A removable sheet hood covers the gears of a beading machine. Near its front end, one screw on each side ties it to the cabinet's deck. The part holds that screw.

- It stands on the 8 mm steel deck. The hood's 2 mm wall comes down to the deck just outside the deck's edge.
- An M5 x 8 screw goes in level from outside, 9 mm above the deck.
- The hood is lowered and lifted straight up, and must not catch.
- Along the deck's edge, 170 mm are free between the hood's front plate and a raised kerb, with the screw 86 mm behind the front plate.
- Once the hood is on, its inside can't be reached.
- Dusty workshop; the hood comes off for service.
- 120 a year.

With the hood on, no one can hold a nut inside, so the screw needs a fixed thread. A piece of S235 flat bar, 80 x 20 x 6 mm, is sawn, tapped M5 and welded upright on the deck.

The thickness follows from the screw: 8 mm less the hood's 2 mm leaves 6 mm, all of it in thread, and the tip ends flush.

Its outer face is level with the deck's edge. The hood's wall therefore lies flat against it and is not pulled in when the screw is tightened, yet nothing stands out to catch the hood on its way down.

The thread sits 9 mm up, which leaves 6.5 mm of solid bar under it, beside the weld. The 80 mm length puts weld on both sides of the screw.

The part in FreeCAD (millimetres):

```python
"""Short hood strip."""

import FreeCAD as App
import Part
from FreeCAD import Vector

STRIP_H, STRIP_T, STRIP_THREAD = 20, 6, 5
HOOD_SCREW_UP = 9
SHORT_STRIP = 80

strip = Part.makeBox(SHORT_STRIP, STRIP_T, STRIP_H, Vector(-SHORT_STRIP / 2, -STRIP_T / 2, 0))
hole = Part.makeCylinder(STRIP_THREAD / 2, STRIP_T, Vector(0, -STRIP_T / 2, HOOD_SCREW_UP), Vector(0, 1, 0))

result = strip.cut(hole)
Part.show(result)
```
